A lab robot's gripper has two sliding carriers, and each bears one of these fingers. Measure from the middle of the carrier's front face: forward, and down toward the rack.

- The face is 12 mm wide and 22 mm high, with two M4 threads 5.5 mm above and below its middle.
- Two rubber pads, 7 mm wide, 18 mm high and 2 mm thick, are glued to the finger's inner side. Their middles lie 25.5 and 41.5 mm forward, 22.5 mm down.
- With the gripper shut, the carriers stand 4 mm apart and the pads meet.
- The gripper's body reaches 33.5 mm down.
- Vials 24 mm across stand 48 mm apart. The pads enter 36 mm apart, and the finger must miss the next vial.
- Up to 235 N on a pad.
- Solvent splashes.
- 80 a year.

The pads sit low, close to the level of the gripper's underside, so that it can take a short vial without striking the rack. The finger is therefore an L: an 8 mm foot on the carrier, and an arm 19 mm high whose lower edge is 32 mm down. The arm just holds the 18 mm pads.

Between the back of an open pad and the next vial there are 16 mm. The finger takes 12 mm, flush with the carrier, and leaves 4 mm.

235 N on the outer pad acts 33.5 mm from the foot: 7.9 N m on a 12 × 19 mm section is 17 MPa, and the arm itself bends by under 0.02 mm. The foot bears more. The arm hangs below the carrier's face, so the same force, 37.5 mm from the foot's middle, twists its 8 × 12 mm section with 8.8 N m. That is 50 MPa in shear, about a third of what 6061-T6 takes before it yields. From the lower screw to the arm, 7.5 mm of foot twist by 0.002 rad, so in all the tip gives about 0.1 mm, which does no harm behind rubber pads. The inner corner is rounded to 3.5 mm, which suits a cutter too.

It is milled from 6061 in two set-ups and anodised black against solvents. Two M4 screws hold it. Only their clamping keeps it from shifting within the play of its holes, so they must be tightened to torque.

The part in FreeCAD (millimetres):

```python
"""Finger. x runs forward and y down toward the rack, so FINGER_TOP is the lower edge. The middle of the carrier's front face is at (42, 0, 6)."""

import FreeCAD as App
import Part
from FreeCAD import Vector

JAW_T = 12
JAW_FACE = 42
TONGUE = 22
FINGER_SCREWS = 11
FINGER_ROOT, FINGER_TIP, FINGER_TOP, FINGER_END = 8, 88, 32, 19
M4_CLEAR = 4.5
X = Vector(1, 0, 0)
SIDES = (-1, 1)


def corners(shape, *points):
    """The upright edges at the given corners of the outline."""
    middles = [Vector(x, y, JAW_T / 2) for x, y in points]
    return [e for e in shape.Edges if any(e.CenterOfMass.distanceToPoint(m) < 0.01 for m in middles)]


FINGER_BOLTS = [Part.makeCylinder(M4_CLEAR / 2, FINGER_ROOT, Vector(JAW_FACE + FINGER_ROOT, s * FINGER_SCREWS / 2, JAW_T / 2), -X)
                for s in SIDES]

root = JAW_FACE + FINGER_ROOT
points = [(JAW_FACE, -TONGUE), (root, -TONGUE / 2), (root, FINGER_TOP - FINGER_END), (FINGER_TIP, FINGER_TOP - FINGER_END),
          (FINGER_TIP, FINGER_TOP), (JAW_FACE, FINGER_TOP)]
outline = Part.makePolygon([Vector(x, y, 0) for x, y in points + points[:1]])
finger = Part.Face(outline).extrude(Vector(0, 0, JAW_T))
finger = finger.makeFillet(3.5, corners(finger, (root, FINGER_TOP - FINGER_END)))
finger = finger.makeFillet(2, corners(finger, (FINGER_TIP, FINGER_TOP - FINGER_END), (FINGER_TIP, FINGER_TOP)))
finger = finger.makeChamfer(2, corners(finger, (JAW_FACE, FINGER_TOP)))
for bolt in FINGER_BOLTS:
    finger = finger.cut(bolt)

result = finger
Part.show(result)
```
